- Four of these per robot, 240 a year, hold the block buffers that end the swing of shoulder and elbow crank.
- Datum: outer face of the turret's side plate, 15 mm mild steel, on which the part stands.
- The buffer's back is 60 mm wide and 22 mm deep. Its centre line is 25 mm out from the datum. It has two M6 threads, 12 mm deep and 30 mm apart across the width.
- A large pulley turns 37 mm from the datum, over the part.
- Load: 24 kN along the buffer's axis, parallel to the datum, when the arm hits at full speed with its drive still pushing.
- The buffer must be replaceable.

The lug is a short cantilever, so its thickness along the blow matters most. At the plate the moment is 24,000 N × 25 mm = 600 N m. A root 60 mm wide and 25 mm thick has a modulus of 6,250 mm³, which gives 96 MPa, well under the 225 MPa yield of S235 at this thickness.

It is cut by laser from 25 mm plate and welded to the side plate. The 60 mm width backs the buffer fully. It stands 35 mm high, 2 mm below the pulley and only 1 mm short of the buffer's outer edge.

Two 6.6 mm holes, 30 mm apart, let M6 screws through from behind. They are drilled, being too narrow for the laser in 25 mm plate. A worn buffer then comes off without touching the weld.

The model, in CadQuery:

```python
"""Stop lug. Stands on the turret's side plate, whose outer face is at x = -25, and backs a buffer, whose centre line is the z axis and whose back is at z = 0."""

import cadquery as cq

CLEAR = {3: 3.4, 4: 4.5, 5: 5.5, 6: 6.6, 8: 9, 10: 11, 12: 13.5, 16: 17.5}
TURRET_BOX = dict(half=180, plate=15)
INSIDE = TURRET_BOX["half"] - TURRET_BOX["plate"]
DRIVE_SHAFT = dict(short=52)
PULLEY_FACE = INSIDE + DRIVE_SHAFT["short"]
BUFFER = dict(wide=60, thick=22, screws=30, lug=25)
STOP_DOG = dict(thick=24)

BUFFER_PLANE = PULLEY_FACE - STOP_DOG["thick"] / 2
BUFFER_SCREWS = [(0, BUFFER["screws"] / 2), (0, -BUFFER["screws"] / 2)]

below, above = BUFFER_PLANE - TURRET_BOX["half"], BUFFER["thick"] / 2 - 1
lug = (
    cq.Workplane("XY")
    .box(below + above, BUFFER["wide"], BUFFER["lug"], centered=(True, True, False))
    .translate(((above - below) / 2, 0, 0))
    .faces(">Z")
    .workplane(origin=(0, 0, 0))
    .pushPoints(BUFFER_SCREWS)
    .hole(CLEAR[6])
)

result = lug
```
